Quarter-turn worm gearbox on a water valve: design its housing. Millimetres from the stem's axis at the worm's height, z up.

- Yoke below, at z=-70: ISO 5211 F16, 130 bore, four M20 on 165.
- Sector wheel: 204 across, 40 wide, 192 pitch diameter. Its 80 journal reaches down to z=-73, its shoulder rests at z=-23. It goes in from above.
- Worm: 56 across, along y at x=-120, in taper bearings 62 outside that end at y=±116. A cap (four M8 on 80) closes it at y=-126, an input flange (four M10 on 84) at y=126.
- Lid at z=54: 207 spigot, six M8 on 222.
- Two M20 stop screws enter from +x at y=±68; their tips catch the sector at x=41. Outside, cap nuts on 28 mm bonded seal washers close their threads at x=121.

Someone forcing the handwheel can put 4,900 N m on the stem. The housing holds grease and must keep out flood water, IP67. We build 400 a year.

This part holds worm and sector in mesh, so it is a stiff pot with a tube across its side. Forced by hand, the worm thrusts along its tube with 4,900 / 0.096 = 51 kN. Ductile iron takes such loads, and sand casting suits the shape and number. The pot parts at the worm's height, with draft both ways.

A straight 62 mm bore takes both bearings in line, and the 56 mm worm screws in through it. Between the 34 mm seats the tube is cored wider.

The pot's wall is at least 10 mm, save at the step in to its neck, where it is 9.6 mm. Its rim thickens inward to hold the lid's spigot all round and give the lid's screws metal; the sector still passes with 1.5 mm a side.

The M20 threads from below end blind in 44 mm of floor, so they can't leak. Pockets between them thin the floor to 16 mm.

A stop screw can meet 4,900 / 0.068 = 72 kN. Bosses reach inward to x = 84 mm and give it 37 mm of thread.

CAD program (build123d, mm):

```python
"""Gear housing. Origin: on the stem, at the worm's height."""

from math import cos, radians, sin, tan
from build123d import *

TOP_R = 105
F16_BOLT_R, F16_SPIGOT, SPIGOT_PLAY = 82.5, 130, 0.1  # ISO 5211 F16
GEAR_BASE, GEAR_TOP, POT_FOOT, POT_R, POT_ROOM_R = -70, 54, -35, 123, 113
GEAR_SPIGOT, THRUST_PAD_R = GEAR_BASE - 4, 55
SECTOR_MODULE = 4
SECTOR_TEETH = 48
WORM_D = 48
WORM_X = -(SECTOR_MODULE * SECTOR_TEETH + WORM_D) / 2
JOURNAL_D = 80
SECTOR_SHOULDER = 23
STOP_Y, STOP_BOSS, STOP_BOSS_X = 68, 40, 121
STOP_BOSS_ROOT = 84
LID_SCREW_R = 111
LID_REGISTER = 207
POT_RIM_Z = 30
TUBE_R = 44
TUBE_END = 126
CAP_R = 49
TUBE_ROOM_R, TUBE_SEAT_L = 33, 34  # cored out between the bearing seats
TAPER_BEARING = (30, 62, 21.25)
PITCH = {2: 0.4, 2.5: 0.45, 3: 0.5, 4: 0.7, 5: 0.8, 6: 1, 8: 1.25, 10: 1.5, 12: 1.75, 20: 2.5}  # ISO 261
DRAFT = 1.5  # degrees, on cast walls
SLOPE = tan(radians(DRAFT))
LEAD_IN = 1.5  # chamfer of a bore that takes a seal
ACROSS = {"X": Plane.YZ, "Y": Plane.ZX, "Z": Plane.XY}  # places across an axis are (y, z), (z, x), (x, y)
THROUGH = {"X": Plane.XY, "Y": Plane.YZ, "Z": Plane.ZX}  # half sections are (along, radius)


def polar(r, angle):
    return r * cos(radians(angle)), r * sin(radians(angle))


def circle_of(r, count, start=0, centre=(0, 0)):
    return [(centre[0] + u, centre[1] + v) for u, v in (polar(r, start + 360 * k / count) for k in range(count))]


def seat(way, level, at=(0, 0), turn=0):
    """A place on the face that lies at level on an axis and looks that way."""
    return ACROSS[way[1]].location * Location((*at, level), (180 * (way[0] == "-"), 0, turn))


def seats(way, level, places, turn=0):
    return [seat(way, level, at, turn) for at in places]


F16_BOLTS = circle_of(F16_BOLT_R, 4, 45)
LID_SCREWS = circle_of(LID_SCREW_R, 6)
STOPS = circle_of(STOP_Y, 2)
CAP_SCREWS = circle_of(40, 4, 45)
INPUT_SCREWS = circle_of(42, 4, 45)
AT_WORM = Pos(WORM_X, 0)
F16_TAPS = 20, 29, seats("-Z", GEAR_BASE, F16_BOLTS)  # ISO 5211 F16
STOP_TAPS = 20, STOP_BOSS_X - STOP_BOSS_ROOT + 3, seats("+X", STOP_BOSS_X, STOPS)
LID_TAPS = 8, 13, seats("+Z", GEAR_TOP, LID_SCREWS)
CAP_TAPS = 8, 17, AT_WORM * seats("-Y", -TUBE_END, CAP_SCREWS)
INPUT_TAPS = 10, 20, AT_WORM * seats("+Y", TUBE_END, INPUT_SCREWS)


def outline(points):
    """A closed sketch; a third number rounds that corner."""
    with BuildSketch() as sketch:
        Polygon(*[point[:2] for point in points], align=None)
        for u, v, r in (point for point in points if len(point) == 3):
            fillet(sketch.vertices().sort_by_distance((u, v, 0))[0], r)
    return sketch.sketch


def turned(points, axis="Z", at=(0, 0), mode=Mode.ADD):
    """Revolves a half section of (along, radius) points."""
    centre = ACROSS[axis].from_local_coords(at)
    revolve(Pos(centre) * (THROUGH[axis] * outline(points)), Axis(centre, ACROSS[axis].z_dir), mode=mode)


def slab(sketch, start, end, axis="Z", mode=Mode.ADD, taper=0):
    """Extrudes a sketch along an axis from one level to another."""
    extrude(ACROSS[axis].offset(start) * sketch, abs(end - start), dir=ACROSS[axis].z_dir * (1 if end > start else -1), taper=taper, mode=mode)


def discs(d, places=((0, 0),)):
    with BuildSketch() as sketch:
        with Locations(*places):
            Circle(d / 2)
    return sketch.sketch


def lugs(places, width, reach):
    """Round-ended lugs from each place along its radius to the radius reach."""
    with BuildSketch() as sketch:
        for place in map(Vector, places):
            SlotCenterPoint((place + place.normalized() * reach) / 2, place, width)
    return sketch.sketch


def creases(part, inside=True):
    """The sharp inside corners of a shape, or else its sharp outside edges."""
    sides = {}
    for face in part.faces():
        for edge in face.edges():
            sides.setdefault(edge, []).append((face.normal_at(edge @ 0.5), edge % 0.5))
    return ShapeList(edge for edge, ((a, way), *other) in sides.items() for b, _ in other if a.cross(b).dot(way) * (-1 if inside else 1) > 0.2)


def boss(d, start, end, axis="Z", places=((0, 0),)):
    slab(discs(d, places), start, end, axis)


def bore(d, start, end, axis="Z", places=((0, 0),)):
    slab(discs(d, places), start, end, axis, Mode.SUBTRACT)


def sink(points, places):
    """Takes a turned tool's shape out at each place."""
    with BuildPart() as tool:
        turned(points)
    add([place * tool.part for place in places], mode=Mode.SUBTRACT)


def pierce(d, depth, places):
    """Holes through a wall of that depth, or with a flat floor."""
    sink([(0, 0), (0, d / 2), (-depth, d / 2), (-depth, 0)], places)


def lead_in(d, size, places):
    sink([(0, 0), (0, d / 2 + size), (-size, d / 2), (-size, 0)], places)


def tap(d, depth, places):
    """Blind coarse threads, drilled three pitches deeper."""
    core, floor = (d - PITCH[d]) / 2, -depth - 3 * PITCH[d]
    sink([(0, 0), (0, d / 2), (-depth, d / 2), (-depth, core), (floor, core), (floor - 0.6 * core, 0)], places)


def gear_room():
    floor, ledge, top, rim = GEAR_BASE + 16, -SECTOR_SHOULDER - 3, GEAR_TOP + 10, LID_REGISTER / 2 - 3
    with BuildSketch() as bays:  # between the bosses of the yoke's bolts
        Circle(96)
        add([discs(2 * THRUST_PAD_R + 12), lugs(F16_BOLTS, 40, 45)], mode=Mode.SUBTRACT)
        fillet(bays.vertices(), 8)
    with BuildPart() as pockets:
        slab(bays.sketch, ledge, floor, taper=DRAFT)
        fillet(pockets.edges().group_by(Axis.Z)[0], 5)
    with BuildPart() as bosses:
        boss(STOP_BOSS - 6, STOP_BOSS_ROOT, POT_R, "X", STOPS)
        fillet(bosses.edges().filter_by(GeomType.CIRCLE), 6)
    with BuildPart() as room:
        turned([(-SECTOR_SHOULDER, 0), (-SECTOR_SHOULDER, THRUST_PAD_R - 3), (ledge, THRUST_PAD_R + 2, 4), (ledge, POT_ROOM_R, 5),
                (POT_RIM_Z - 6, POT_ROOM_R, 4), (POT_RIM_Z, rim, 3), (top, rim), (top, 0)])
        add(bosses.part, mode=Mode.SUBTRACT)
        fillet(creases(room, False).filter_by_position(Axis.Z, ledge, GEAR_TOP), 3)
        add(pockets.part)
        turned([(TUBE_SEAT_L - TUBE_END, 0), (TUBE_SEAT_L - TUBE_END, TUBE_ROOM_R, 3), (TUBE_END - TUBE_SEAT_L, TUBE_ROOM_R, 3), (TUBE_END - TUBE_SEAT_L, 0)], "Y", (0, WORM_X))
    return room.part


def gear_pot():
    """The gear housing's outside, drafted both ways from the worm's height."""
    neck = TOP_R + 1 + SLOPE * (POT_FOOT - GEAR_BASE)
    with BuildPart() as pot:
        turned([(GEAR_BASE, 0), (GEAR_BASE, TOP_R + 1), (POT_FOOT, neck, 6), (POT_FOOT, POT_R + SLOPE * (GEAR_TOP + POT_FOOT), 10), (0, POT_R + SLOPE * GEAR_TOP), (GEAR_TOP, POT_R), (GEAR_TOP, 0)])
        turned([(-TUBE_END, 0), (-TUBE_END, CAP_R), (-106, CAP_R, 6), (-100, TUBE_R, 6), (60, TUBE_R, 20), (84, CAP_R + 3, 20), (TUBE_END, CAP_R + 3), (TUBE_END, 0)], "Y", (0, WORM_X))
        for y, _ in STOPS:
            side = [(STOP_BOSS / 2 - 1, -STOP_BOSS / 2, 6), (STOP_BOSS / 2 - 0.4, 0), (STOP_BOSS / 2 - 1, STOP_BOSS / 2, 6)]
            slab(outline([(y + way * u, way * z, *r) for way in (1, -1) for u, z, *r in side]), 60, STOP_BOSS_X, "X")
        fillet(creases(pot), 3)
    return pot.part


with BuildPart() as housing:
    add(gear_pot())
    add(gear_room(), mode=Mode.SUBTRACT)
    boss(F16_SPIGOT - SPIGOT_PLAY, GEAR_SPIGOT, GEAR_BASE)
    bore(LID_REGISTER, SECTOR_SHOULDER, GEAR_TOP)
    lead_in(LID_REGISTER, 1, [seat("+Z", GEAR_TOP)])
    bore(JOURNAL_D, GEAR_SPIGOT, 0)
    lead_in(JOURNAL_D, LEAD_IN, [seat("+Z", -SECTOR_SHOULDER)])
    bore(TAPER_BEARING[1], -TUBE_END, TUBE_END, "Y", [(0, WORM_X)])
    lead_in(TAPER_BEARING[1], LEAD_IN, AT_WORM * [seat("-Y", -TUBE_END), seat("+Y", TUBE_END)])
    pierce(*STOP_TAPS)
    for holes in (F16_TAPS, LID_TAPS, CAP_TAPS, INPUT_TAPS):
        tap(*holes)

result = housing.part
```
